In our precision balance one link passes the whole load from the load post to the short arm of a weighing lever. The post moves straight up and down; the lever swings 0.22° each way. The short arm is only 2 mm long, so the pull must act level with the lever's pivot axis, without play or friction.

Take that axis as z = 0. The lever's seat starts at z = 1.5 and has an M3 thread at z = 6. The post's seat ends at z = -19.3 and has an M3 thread at z = -22.5. Both seats face rearward in one vertical plane, and washers 7 mm across go under the screws' heads. A plate stands 1.5 mm behind that plane from z = -16 to z = -3.

The rated load is 45.1 N, always a pull. Stops meet at about three times that, so allow 135 N. Dry room, 15 to 35 °C. Yearly need: 3,000.

One end of this link moves straight and the other swings, so it needs a hinge at each end. I make both in one strip of beryllium copper, 0.2 mm thick, 7 mm wide and 35.5 mm long. Nothing in it can slip or wear.

The upper neck is centred on z = 0, level with the pivot. There the 2 mm arm hardly changes as the lever tips. The lower neck is 17.5 mm below and starts 0.3 mm above the post's seat. The further apart the necks are, the less the link leans if the post shifts sideways.

Each neck is 4 mm wide over 3 mm of length, with 1 mm radii at its roots. At 135 N it sees 135 / (4 x 0.2) = 169 MPa, well below the yield of mill-hardened strip. As the load only pulls, so thin a link cannot buckle.

A compound die blanks outline and holes together. The part is not tumbled, as that would bend it.

The model, in CadQuery:

```python
"""Load flexure, drawn flat: y is the brief's z, with 0 at the pivot axis, and z points rearward from the seats.

PIVOT_Z and LINK_Z are heights of the two necks above the plate that the weighing cell stands on.
"""

import cadquery as cq

FLEX_T, FLEX_W, FLEX_NECK, FLEX_FREE, FLEX_PITCH, FLEX_END = 0.2, 7, 4, 3, 12, 4
PIVOT_Z = 32
LINK_Z = 14.5

HALF_PITCH = FLEX_PITCH / 2
LINK_HOLE_Z = LINK_Z - HALF_PITCH + 1

FLEXURE = ((-HALF_PITCH, HALF_PITCH), [0])
LOAD_FLEXURE = ((LINK_HOLE_Z - PIVOT_Z, HALF_PITCH), [LINK_Z - PIVOT_Z, 0])


def make_flexure(holes=FLEXURE[0], necks=FLEXURE[1]):
    """A strip along y, with a pair of round notches at each neck."""
    out, half = FLEX_W / 2, FLEX_FREE / 2
    bottom, top = holes[0] - FLEX_END + 0.5, holes[1] + FLEX_END - 0.5

    strip = (
        cq.Workplane("XY", origin=(0, bottom, 0))
        .box(FLEX_W, top - bottom, FLEX_T, centered=(True, False, False))
        .edges("|Z")
        .fillet(1)
    )
    notches = (
        cq.Workplane("XY")
        .pushPoints([(x, y) for y in necks for x in (-out, out)])
        .rect(FLEX_W - FLEX_NECK, FLEX_FREE)
        .extrude(FLEX_T)
        .edges("|Z")
        .fillet(1)
    )

    def at_notch_mouth(edge):
        c = edge.Center()
        return abs(c.x) > out - 0.01 and any(abs(abs(c.y - y) - half) < 0.01 for y in necks)

    return (
        strip.cut(notches)
        .edges("|Z")
        .filter(at_notch_mouth)
        .fillet(0.3)
        .faces(">Z")
        .workplane(origin=(0, 0, 0))
        .pushPoints([(0, y) for y in holes])
        .hole(3.2)
    )


result = make_flexure(*LOAD_FLEXURE)
```
